- Moving half of a battery contact, soldered to the small board inside a slide-in pack for a toy quadcopter.
- Datum: board surface at z = 0; x = 0 at the front end of the solder land, x toward the pack's nose. Sizes in mm.
- Mate: a flat metal blade 4 wide, underside at z 2.0. It slides in from the nose and ends at x 9.2, with full width from x 10.7.
- The board ends at x 13.7, and the lid's underside is at z 4.3.
- A post in the lid can press on the contact at x -2.7.
- At least 1 N of contact force, through vibration and many battery changes.
- Current: 3.4 A steady, 6.8 A at full thrust.
- 1,000,000 a year.

A leaf that springs and conducts in one piece is the simplest answer. It is blanked from 0.3 mm phosphor bronze, 2.6 mm wide, formed and then tinned for soldering.

A flat foot of 3.5 mm lies on the land, where the lid's post can hold its heel and spare the solder. From there the leaf rises at 13.5° for 11 mm to a crest 2.9 mm high, then turns down so that the blade rides up on a slope.

The blade presses the crest down by 0.9 mm. In bending the leaf gives 3 x 110,000 x 0.00585 / 11.05³ = 1.4 N/mm, so about 1.3 N as long as the tip is free. The stress at the foot is then 1.3 x 11.05 / 0.039 = 370 MPa, which calls for spring temper.

The straight after the crest is therefore only 1.6 mm long and falls at 45°, which keeps the tip 0.2 mm off the board at full travel. With 2.6 mm at 35° the tip would meet the board after about 0.76 mm. For the last 0.15 mm the leaf would be propped at both ends and give about 50 N/mm, so the force would climb to 1.1 + 0.15 x 50 = 8.6 N and the stress at the foot to about 530 MPa. That is over six times the force meant, and would wear the tin at every battery change.

The tip starts 0.5 mm below the blade, because the pack can lift by about 0.3 mm in its tunnel as it slides in, and the blade must still meet the slope. A straight of 1.8 mm at 35° would clear the board too, but its tip would start only 0.3 mm below the blade and could catch on its end. The true force should be measured.

The part in build123d (millimetres):

```python
"""Contact spring. Its foot lies on z = 0 and ends at x = 0; x runs toward the blade."""

from build123d import *

SPRING_T = 0.3
SPRING_W = 2.6
SPRING_FOOT = 3.5
SPRING_BEND_R = 0.6
SPRING_LEGS = [(13.5, 11), (-58.5, 1.6)]  # each a bend and the straight after it; the blade presses the crest down by 0.9, and the tip stays 0.2 off the board

with BuildPart() as spring:
    with BuildSketch(Plane.XZ):
        with BuildLine():
            middle = Line((-SPRING_FOOT, SPRING_T / 2), (0, SPRING_T / 2))
            for angle, length in SPRING_LEGS:
                bend = JernArc(middle @ 1, middle % 1, SPRING_BEND_R + SPRING_T / 2, angle)
                middle = Line(bend @ 1, bend @ 1 + bend % 1 * length)
        trace(line_width=SPRING_T)
    extrude(amount=SPRING_W / 2, both=True)

result = spring.part
```
